This is the fixed body of a marking machine's vertical screw axis. Measure x from the motor's mounting face, y from the centreline and z from the back.

- Two 12 mm rails at y ±26, from x 52 to 344, with M3 screws every 25 mm.
- Two end blocks with feet 79 mm wide, reaching from x 20 to 51 and from 345 to 369; their outer plates leave x 20 to 369 free. M6 screws at x 28 and 361, y ±28; 4 mm dowels at x 36 and 353, y ±35.5.
- Rails and blocks must stand at z 8.
- The carriage must run clear: its guide blocks reach out to y ±39.5 from z 11 up, its screw nut's flange comes down to z 10, and its underside is at z 21 out to y ±41 and at z 26 beyond, where it passes over the sensors and lead clips.
- Behind it, a bracket that covers the full width from x 54 to 168, with M6 screws from its rear at x 76 and 126.8, y ±46.5, and 5 mm dowels at x 70 and 150, standing 8 mm out.
- Sensors with M3 screws at x 67.5 and 328.5, y -51, on a face at z 20. Their leads run through two clips on the same face, with M3 screws at x 152 and 254, y -48, and leave through the back between these clips, clear of the bracket.
- On the back, an air-tube clamp with an M3 screw at x 257, y 10, and a brake-lead clip with one at x 300, y 5.5.
- Loads: 10 kg moving, and 50 N sideways 121 mm above the back.

The rails and the screw's end blocks must agree in height, so I let them share one surface. The body is a shallow channel of 6063 profile, 114 mm wide, with a 9 mm floor and 20 mm edges. One set-up mills the rail and block seats to 8 mm, which leaves a 1 mm shoulder for each rail to lie against. The sideways load gives about 6 N m, or 116 N between rails 52 mm apart, so the floor needs no ribs.

I saw it to 348 mm, half a millimetre short of each block's plate. The dowels alone then place the blocks, and the saw's length error does no harm.

The bracket's screws come from behind, into threads with 13 mm of metal under the counterbores. One bracket dowel gets a round hole and the other a slot, so their spacing can vary. The back is faced flat and the piece is anodised black.

CAD program (build123d, mm):

```python
"""Z base."""

import math
from collections import namedtuple
from build123d import *

PX = (1, 0, 0)
NY = (0, -1, 0)
DOWN = (0, 0, -1)
HANGING = (Align.CENTER, Align.CENTER, Align.MAX)
PITCH = {3: 0.5, 4: 0.7, 5: 0.8, 6: 1, 8: 1.25, 10: 1.5, 16: 2}
TAP_DRILL = {3: 2.5, 4: 3.3, 5: 4.2, 6: 5, 8: 6.8, 10: 8.5, 16: 14}
CLEARANCE = {3: 3.4, 4: 4.5, 5: 5.5, 6: 6.6, 8: 9, 10: 11}
COUNTERBORE = {3: 6, 4: 8, 5: 9.5, 6: 11, 8: 14}
LEAD_IN, DOWEL_GRIP, DOWEL_PLAY = 0.4, 0.02, 0.03
Holes = namedtuple("Holes", "at way d depth tap thread seat_d seat fit through", defaults=(0, 0, 0, 0, False, False))


def clearance(at, way, size, depth, seat=0):
    return Holes(at, way, CLEARANCE[size], depth, seat_d=COUNTERBORE[size] if seat else 0, seat=seat, through=True)


def tapped(at, way, size, length, through=False):
    return Holes(at, way, TAP_DRILL[size], length if through else length + 3 * PITCH[size], size, length, through=through)


def reamed(at, way, d, depth, through=False):
    return Holes(at, way, d, depth, fit=True, through=through)


def pressed(at, way, d, depth, through=False):
    """Reamed under size, so that the dowel stays in this piece."""
    return reamed(at, way, d - DOWEL_GRIP, depth, through)


def slipped(at, way, d, depth, through=False):
    """Reamed over size, so that this piece goes over its dowel by hand."""
    return reamed(at, way, d + DOWEL_PLAY, depth, through)


def grid(xs, ys, zs):
    return [(x, y, z) for x in xs for y in ys for z in zs]


def pair(half, middle=0):
    return [middle - half, middle + half]


def mirrored(half):
    """A symmetric outline from its right half."""
    return half + [(-a, b) for a, b in reversed(half)]


PROFILE = 76.2
FACE = PROFILE / 2
BRIDGE_T = 25
BRIDGE_FRONT = -FACE - BRIDGE_T
BASE_W, BASE_T = 114, 20
BASE_LINE = [(BASE_W / 2, 5.2), (BASE_W / 2 - 0.8, 6), (BASE_W / 2, 6.8)]
CHANNEL_W, FLOOR_T, SEAT_Z, RAIL_SEAT_W, SEAT_CORNER = 80, 9, 8, 12.5, 6  # rails and end blocks stand on one milled level
DOWEL_SLOT = 7  # the base's second dowel stands in a slot
MOTOR_PLATE = 20
HOUSING_L, TAIL_BOSS = 51, 24
SAWN_GAP = 0.5  # the end blocks stand on their dowels, clear of the base's sawn ends
CARRIAGE_L = 138
CARRIAGE_X = 122
TRIP = 3.5
END_GAP = 2
RAIL_W = 12
RAIL_Y = 26
RAIL_X = 52
RAIL_PITCH = 25
MOUNT_PITCH = 50.8
MOUNT_Y = 46.5
SWITCH_Y = 51
CLIP_Y = 48
SWITCH_EYE = 10
SWITCH_SCREW = 8
LEAD_Y = 47.5
LEAD_HOLE_D = 12
CLIP_OFF = 5.5
Stroke = namedtuple("Stroke", "name travel lead speed first_hole holes bolted dowels side clips lead_hole")
X_AXIS = Stroke("X", 508, 10, 150, 59, 13, 13, (90, 650), 1, (237, 338, 440, 541, 643), 135)
Z_AXIS = Stroke("Z", 152, 5, 75, 76, 6, 2, (70, 150), -1, (152, 254), 203)


def base_end(axis):
    return CARRIAGE_X + CARRIAGE_L / 2 + axis.travel + END_GAP + TAIL_BOSS


def base_span(axis):
    return MOTOR_PLATE + SAWN_GAP, base_end(axis) - SAWN_GAP


def rail_length(axis):
    return CARRIAGE_L + axis.travel + 2


def rail_stations(axis):
    count = int((rail_length(axis) - 10) // RAIL_PITCH) + 1
    return [RAIL_X + rail_length(axis) / 2 + (i - (count - 1) / 2) * RAIL_PITCH for i in range(count)]


def mount_stations(axis, count):
    return [axis.first_hole + i * MOUNT_PITCH for i in range(count)]


def switch_stations(axis, inward=0):
    """The carriage's edge reaches a switch's eye just past the end of the stroke."""
    return pair((CARRIAGE_L + axis.travel) / 2 + TRIP - SWITCH_EYE - inward, CARRIAGE_X + axis.travel / 2)


X_START = -15
CHAIN_X = 289
CHAIN_Y = -77
CHAIN_END_SCREWS = (16, 24)
TUBE_CLAMP, BRAKE_CLIP = (257, 10), (300, CLIP_OFF)  # on the back of Z's base


def base_holes(axis):
    switches = grid(switch_stations(axis, SWITCH_SCREW), [axis.side * SWITCH_Y], [BASE_T]) + grid(axis.clips, [axis.side * CLIP_Y], [BASE_T])
    mounts = [p for p in grid(mount_stations(axis, axis.holes), pair(MOUNT_Y), [BASE_T]) if min(math.dist(p, s) for s in switches) > 8]
    holes = dict(
        mount=clearance(mounts, DOWN, 6, BASE_T, 7),
        leads=Holes([(axis.lead_hole, axis.side * LEAD_Y, BASE_T)], DOWN, LEAD_HOLE_D, BASE_T, through=True),
        dowel=slipped([(axis.dowels[0], 0, FLOOR_T)], DOWN, 5, FLOOR_T, True),
        rails=tapped(grid(rail_stations(axis), pair(RAIL_Y), [SEAT_Z]), DOWN, 3, SEAT_Z, True),
        ends=tapped(grid([MOTOR_PLATE + END_SCREW[0], base_end(axis) - END_SCREW[0]], pair(END_SCREW[1]), [SEAT_Z]), DOWN, 6, SEAT_Z, True),
        end_dowels=pressed(grid([MOTOR_PLATE + END_DOWEL[0], base_end(axis) - END_DOWEL[0]], pair(END_DOWEL[1]), [SEAT_Z]), DOWN, 4, SEAT_Z, True),
        switches=tapped(switches, DOWN, 3, 7))
    if axis is X_AXIS:
        holes["shelf"] = tapped(grid([x - X_START for x in SHELF_SCREWS + ANCHOR_SCREWS], [BASE_W / 2], [BRIDGE_FRONT - CHAIN_Y]), NY, 3, 6)
    else:  # Z is built lying down and screwed on from behind, into threads under its first counterbores
        holes["mount"] = clearance(mounts[2 * axis.bolted:], DOWN, 6, BASE_T, 7)
        holes["bracket"] = tapped(mounts[:2 * axis.bolted], DOWN, 6, BASE_T, True)._replace(seat_d=COUNTERBORE[6], seat=7)
        holes["clamps"] = tapped([(*TUBE_CLAMP, FLOOR_T), (*BRAKE_CLIP, FLOOR_T)], DOWN, 3, FLOOR_T, True)
    return holes


END_SCREW = (8, 28)
END_DOWEL = (16, 35.5)
SHELF_SCREWS, ANCHOR_SCREWS = [70, 170], [CHAIN_X + s for s in CHAIN_END_SCREWS]


def drill(table):
    """Cuts a table of holes into the part being built."""
    for h in table.values() if isinstance(table, dict) else table:
        with Locations(*[Plane(p, z_dir=-Vector(h.way)) for p in h.at]):
            if h.seat:
                CounterBoreHole(h.d / 2, h.seat_d / 2, h.seat, h.depth)
            else:
                Cylinder(h.d / 2, h.depth, align=HANGING, mode=Mode.SUBTRACT)
            if h.tap:
                Cylinder(h.tap / 2, h.thread, align=HANGING, mode=Mode.SUBTRACT)
            if h.fit:
                Cone(h.d / 2, h.d / 2 + LEAD_IN, LEAD_IN, align=HANGING, mode=Mode.SUBTRACT)


def outline(points, plane=Plane.XY, rounds=()):
    """A closed outline on a plane; rounds: (corner points, radius)."""
    with BuildSketch() as sketch:
        with BuildLine():
            Polyline(*points, close=True)
        make_face()
        for corners, radius in rounds:
            fillet([v for v in sketch.vertices() if any(math.dist((abs(v.X), v.Y), c) < 0.01 for c in corners)], radius)
    return plane * sketch.sketch


def base_section(plane=Plane.XY, stock=0):
    return outline(mirrored([(BASE_W / 2, -stock), *BASE_LINE, (BASE_W / 2, BASE_T), (CHANNEL_W / 2, BASE_T), (CHANNEL_W / 2, FLOOR_T)]), plane)


axis = Z_AXIS

start, stop = base_span(axis)
with BuildPart() as body:
    extrude(base_section(Plane.YZ.offset(start)), stop - start, dir=PX)
    with BuildSketch(Plane.XY.offset(SEAT_Z)):  # each rail lies against the inner shoulder of its seat
        with Locations(*[(RAIL_X + rail_length(axis) / 2, y) for y in pair(RAIL_Y + (RAIL_SEAT_W - RAIL_W) / 2)]):
            SlotCenterToCenter(rail_length(axis), RAIL_SEAT_W)
        for end, boss in ((MOTOR_PLATE, HOUSING_L - MOTOR_PLATE), (base_end(axis), TAIL_BOSS)):
            with Locations((end, 0)):
                RectangleRounded(2 * (boss + SEAT_CORNER), CHANNEL_W, SEAT_CORNER)
    extrude(amount=FLOOR_T - SEAT_Z, mode=Mode.SUBTRACT)
    with BuildSketch(), Locations((axis.dowels[1], 0)):
        SlotOverall(DOWEL_SLOT, 5 + DOWEL_PLAY)
    extrude(amount=FLOOR_T, mode=Mode.SUBTRACT)
    drill(base_holes(axis))

result = body.part
```
